A swimmer's carriage must move 21 mm in at most 6 s and stay put with the power off. You design the screw that moves it, immersed in glycerine.

Heights are from the screw's foot. A brass drive end, 6.5 mm round with flats 4.7 mm apart, stands 3.8 mm into the foot and must slide freely there. It turns at about 90 rpm and leaves 25 N mm for the screw. The foot runs in a 9.4 mm bore that ends at 2 mm; a fixed ring in that bore, 6.7 mm inside and 9 mm outside, lies 0.2 mm under the foot and stops it from sinking further. At the top, a fixed face at 50.3 mm has a 4.4 mm bore, 3.5 mm deep; a PTFE washer 4.3 × 9 × 0.8 mm goes under that face and takes the thrust. The carriage works between 15.3 and 46 mm, pulls with 20 N toward the top, and gives the thread a radius of 5 mm at most. We need three a year.

Six seconds at 90 rpm is nine turns, so the pitch must be at least 21 / 9 = 2.3 mm; I take 2.5. On an 8 mm thread, 1.1 mm deep, the lead angle is 6.6°, which greased ABS at a friction of about 0.15 holds unpowered. I estimate the thread's torque at 1.1 N mm per newton, or 22 N mm. The washer, at a friction of about 0.05 and a mean radius of 2.7 mm, adds 0.05 × 2.7 × 20 = 3 N mm. Together they take all of the 25 N mm, with nothing to spare, so a test at 20 N must confirm it before the screw is put to use.

The screw is printed upright in ABS with 0.1 mm layers. The thread's sloping flanks then need no support. Its 5.8 mm core sees only 20 / 26 = 0.8 MPa.

A 9 mm collar, 4.6 mm high, runs in the lower bore and holds the socket: 0.25 mm larger than the drive end and 4.2 mm deep, so it slides and never bottoms. The thread ends at 49.3 mm in a shoulder for the washer, with 0.2 mm of end play above the washer and as much under the foot, 0.4 mm in all. A 4 mm journal runs on into the upper bore.

The model, in CadQuery:

```python
"""Lead screw."""

import math
import cadquery as cq

LEAD_IN = 0.3  # chamfer at the socket's mouth and the journal's end; also the shoulder's step beyond the thread's root
MOTOR_Z = 41  # the motor's face, as a height in the whole swimmer; it cancels out below
GLAND_D = 9
GLAND_H = 7.8
HUB_D = 6.5
HUB_AF = 4.7
THREAD_D, PITCH, THREAD_DEPTH, THREAD_FLAT = 8, 2.5, 1.1, 0.3
WASHER_T = 0.8
END_PLAY = 0.2
SHAFT_L, SHAFT_Z = 53, MOTOR_Z + GLAND_H + END_PLAY
COLLAR_D, COLLAR_H, COLLAR_CONE = GLAND_D, 4.6, 1.9  # it runs in the lower bore
SOCKET_FIT, SOCKET_L = 0.25, 4.2  # the socket slides on the drive end, so no thrust reaches the motor
JOURNAL_D = 4
JOURNAL_L = 2.7
THRUST_Z = SHAFT_Z + SHAFT_L - JOURNAL_L
THREAD_END = THRUST_Z - END_PLAY - WASHER_T - SHAFT_Z


def thread_groove():
    """One turn of a right-handed thread's groove, from +x at z = 0 up."""
    r = THREAD_D / 2
    past = 0.1
    rim = THREAD_FLAT / 2 + (PITCH / 2 - THREAD_FLAT) * (1 + past / THREAD_DEPTH)
    path = cq.Workplane(obj=cq.Wire.makeHelix(PITCH, PITCH, r))
    return (
        cq.Workplane("XZ")
        .polyline([(r - THREAD_DEPTH, -THREAD_FLAT / 2), (r + past, -rim), (r + past, rim), (r - THREAD_DEPTH, THREAD_FLAT / 2)])
        .close()
        .sweep(path, isFrenet=True)
    )


root = THREAD_D / 2 - THREAD_DEPTH

# the thread ends in a lead-in, on which the thrust washer lies; journal at the nose
screw = (
    cq.Workplane("YZ")
    .polyline([
        (0, COLLAR_H),
        (THREAD_D / 2, COLLAR_H),
        (THREAD_D / 2, THREAD_END - THREAD_DEPTH + LEAD_IN),
        (root + LEAD_IN, THREAD_END),
        (JOURNAL_D / 2, THREAD_END),
        (JOURNAL_D / 2, SHAFT_L - LEAD_IN),
        (JOURNAL_D / 2 - LEAD_IN, SHAFT_L),
        (0, SHAFT_L),
    ])
    .close()
    .revolve(360, (0, 0, 0), (0, 1, 0))
)
groove = thread_groove()
for turn in range(math.floor(COLLAR_H / PITCH), math.ceil(THREAD_END / PITCH)):
    screw = screw.cut(groove.translate((0, 0, turn * PITCH)), clean=False)

# collar at the foot
collar = (
    cq.Workplane("YZ")
    .polyline([(0, 0), (COLLAR_D / 2, 0), (COLLAR_D / 2, COLLAR_H), (root - LEAD_IN, COLLAR_H + COLLAR_CONE), (0, COLLAR_H + COLLAR_CONE)])
    .close()
    .revolve(360, (0, 0, 0), (0, 1, 0))
)
for play, depth, taper in (SOCKET_FIT, SOCKET_L, 0), (SOCKET_FIT + 2 * LEAD_IN, LEAD_IN, 45):  # the drive end's socket and its lead-in
    profile = cq.Sketch().circle((HUB_D + play) / 2).rect(HUB_AF + play, 2 * HUB_D, mode="i")
    collar = collar.cut(cq.Workplane("XY").placeSketch(profile).extrude(depth, taper=taper))

result = screw.union(collar, clean=False)
```
